People on every side of a round robot must see its state from a lit band near its top.

The band lies between two steel plates, 450 mm across and 21 mm apart. An LED strip, 12 mm high, stands on the lower plate and shines outward; its face is at a radius of 214 mm, and its ends stop 30 mm apart on the robot's right. Eight upright steel pins on the lower plate, 4 mm thick and 15 mm high, reach out to a radius of 221.5 mm and are there to centre the part.

- Spread the light evenly, without visible points.
- Lie flush with the plates' rims.
- Carry no load: the plates are held apart by other parts, and screwing down the upper one must not squeeze this.
- Come free without tools once the upper plate is off.

We need 1,000 a year, for indoor use.

Opal acrylic scatters the light, and the 8 mm between the LEDs and the ring's inner face helps to blur the points.

The shape is a plain hoop, 450 mm outside with a 3 mm wall. Moulding it would take a tool half a metre across for a simple band. I cut a straight strip by laser instead, bend it hot round a drum and weld the ends with solvent, with the joint at the robot's rear.

The hoop is 20.6 mm high in a gap of 21, so it keeps 0.4 mm of play and the plates can't squeeze it. Its inner radius of 222 mm passes the pins with 0.5 mm to spare. They centre it and the plates trap it, so it needs no holes or screws of its own.

With the pins and the strip that the brief gives, the band is not evenly lit. The pins stand in front of the LED strip and are taller than it, so each throws a dark bar about 4 mm wide on the ring. I have asked the lower plate's designer to shorten them by 12 mm, to 3 mm above the plate, which still holds a ring with 0.4 mm of play; a lit sample must then show whether the stubs mark its lower edge. The 30 mm between the strip's ends leaves a dark patch too, far wider than 8 mm of room can blur. I have asked the strip's designer to make it 30 mm longer, so that its ends meet, with its lead taken off inward. Its capped ends may still stay dark for a few millimetres, so the lit sample must show this joint too. The ring itself needs no change for either.

CAD program (FreeCAD, mm):

```python
"""Light ring."""

import FreeCAD as App
import Part
from FreeCAD import Vector

PLATE_T = 3
RADIUS, HEIGHT, WALL = 225, 317, 3
GAP = 0.2  # half the ring's play between the plates
RING_Z = 290
RING_TOP, TOP_Z = RING_Z + PLATE_T, HEIGHT - PLATE_T
BAND_H = TOP_Z - RING_TOP
LIGHT_H = BAND_H - 2 * GAP

bore = 2 * (RADIUS - WALL)
outside = 2 * RADIUS
length = LIGHT_H

ring = Part.makeCylinder(outside / 2, length)
ring = ring.cut(Part.makeCylinder(bore / 2, length + 2, Vector(0, 0, -1)))

result = ring
Part.show(result)
```
